Between a ball screw's bearing block and its servo motor sits a shaft coupling. This part encloses it and carries the motor. Datum: the block's rear face and the screw axis.

- Block: 48 mm bore, M4 threads 10 mm deep, 53 mm across by 22 mm high. Screw heads inside the bore end 3 mm in front of the datum.
- Screw stub: ends 20 mm behind the datum.
- Motor shaft: reaches 24 mm forward from this part's rear face. The shafts must not touch.
- Coupling: 32 mm in diameter, 32 mm long, its middle 24 mm behind the datum, with two M4 clamp screws 22 mm apart and 10.5 mm off its axis that are tightened from above.
- Clear pane: 45.4 x 41.4 x 2 mm, M3 screws 36 mm apart across the axis.
- Motor adapter, behind: 39.92 x 2.5 mm spigot, M3 screws 34 mm across by 52 mm high. Motor screws, M5 on a 70 mm diagonal circle, reach 13 mm in.

It carries 3.8 N m and a 1.3 kg motor, but no thrust. The body is 64 mm square. 600 a year.

Length comes first: 20 mm of stub, 24 mm of motor shaft and a 4 mm gap make 48 mm. The loads are small, so alignment and access shape the rest.

I mill it from 6061 bar and anodise it. A 47.92 mm spigot centres it in the block; 2.5 mm long, it stops 0.5 mm short of the screw heads there. A 40 mm bore takes the adapter's spigot and leaves 4 mm around the coupling.

The window is 26 mm across and 32 mm along. Two 7 mm screw heads 22 mm apart span 29 mm along. Across, a head 10.5 mm off the axis would reach 14 mm if it came straight up, past the window's edge at 13 mm. With the coupling turned 15 degrees the screws lean toward the middle and their heads pass within 11 mm of it, so screws and key reach both hubs. A rebate 2 mm deep sets the pane flush, and its corners are round for the cutter.

The M4 screws enter from the motor end through counterbores 31 mm deep. That leaves 17 mm under the heads, so M4 x 25 screws reach 8 mm into the block. The M5 threads are 15 mm deep for 13 mm of screw.

CAD program (build123d, mm):

```python
"""Coupling housing."""

from build123d import *

EDGE, LEAD_IN = 0.5, 0.3  # chamfers: outer edges, mouths of fits
SPIGOT_PLAY = 0.08
PITCH = {3: 0.5, 4: 0.7, 5: 0.8, 6: 1, 8: 1.25}
CORE = {3: 2.5, 4: 3.3, 5: 4.2, 6: 5, 8: 6.8}
CLEAR = {3: 3.4, 4: 4.5, 5: 5.5, 8: 9}
CBORE = {4: (8, 4.5), 5: (9.5, 5.5), 8: (14, 8.5)}  # diameter, depth
BODY = 64
BODY_R = 5
HOUSING_L = 48
WINDOW, WINDOW_R, PANE, PANE_R, PANE_T, PANE_SPAN = (26, 32), 3.5, (46, 42), 3.5, 2, 36
REGISTER_D = 48
REGISTER_L = 2.5
HOUSING_BORE = 40
HOUSING_SCREWS = (53, 22)
HOUSING_GRIP = 17
ADAPTER_SCREWS = (34, 52)
ADAPTER_TAP = 8
PANE_TAP = 8
MOTOR_TAP = 15
MOTOR_CIRCLE = 70


def grid(w, h):
    return [(-w / 2, -h / 2), (w / 2, -h / 2), (w / 2, h / 2), (-w / 2, h / 2)]


def pair(span):
    return [(-span / 2, 0), (span / 2, 0)]


def on_circle(d, angles):
    return [tuple(Vector(d / 2, 0).rotate(Axis.Z, a))[:2] for a in angles]


MOTOR_HOLES = on_circle(MOTOR_CIRCLE, range(45, 360, 90))
UP = (Align.CENTER, Align.CENTER, Align.MIN)


def rear(z):
    return Plane.XY.offset(z)


def side(r, z, angle=90):
    """A face r from the axis that looks outward: 90 is the top (+Y), 0 the +X side."""
    return Plane((r, 0, z), (0, 1, 0), (1, 0, 0)).location if angle == 0 else Rot(Z=angle) * side(r, z, 0)


def boss(d, z0, z1, mode=Mode.ADD):
    with Locations((0, 0, z0)):
        Cylinder(d / 2, z1 - z0, align=UP, mode=mode)


def bore(d, z0, z1):
    boss(d, z0, z1, Mode.SUBTRACT)


def tapped(m, depth):
    """A blind thread, drilled three pitches deeper."""
    Hole(m / 2, depth)
    Hole(CORE[m] / 2, depth + 3 * PITCH[m])


def rims(piece, *places):
    """The round edges about the axis at each (diameter, z)."""
    return [e for e in piece.edges().filter_by(GeomType.CIRCLE) for d, z in places
            if abs(2 * e.radius - d) < 0.005 and (e.arc_center - Vector(0, 0, z)).length < 0.005]


def slab(w, h, r, length):
    with BuildPart() as p:
        with BuildSketch():
            RectangleRounded(w, h, r)
        extrude(amount=length)
        chamfer(p.edges().filter_by(Plane.XY), EDGE)
    return p.part


rebate = side(BODY / 2 - PANE_T, HOUSING_L / 2)
with BuildPart() as p:
    add(slab(BODY, BODY, BODY_R, HOUSING_L))
    boss(REGISTER_D - SPIGOT_PLAY, -REGISTER_L, 0)
    bore(HOUSING_BORE, -REGISTER_L, HOUSING_L)
    chamfer(rims(p, (REGISTER_D - SPIGOT_PLAY, -REGISTER_L), (HOUSING_BORE, HOUSING_L)), LEAD_IN)
    with BuildSketch(rebate):
        RectangleRounded(*PANE, PANE_R)
    extrude(amount=PANE_T, mode=Mode.SUBTRACT)
    with BuildSketch(rebate):
        RectangleRounded(*WINDOW, WINDOW_R)
    extrude(amount=-BODY / 2, mode=Mode.SUBTRACT)
    with Locations(rebate), Locations(pair(PANE_SPAN)):
        tapped(3, PANE_TAP)
    with Locations(rear(HOUSING_L)):
        with Locations(grid(*HOUSING_SCREWS)):
            CounterBoreHole(CLEAR[4] / 2, CBORE[4][0] / 2, HOUSING_L - HOUSING_GRIP)
        with Locations(MOTOR_HOLES):
            tapped(5, MOTOR_TAP)
        with Locations(grid(*ADAPTER_SCREWS)):
            tapped(3, ADAPTER_TAP)

result = p.part
```
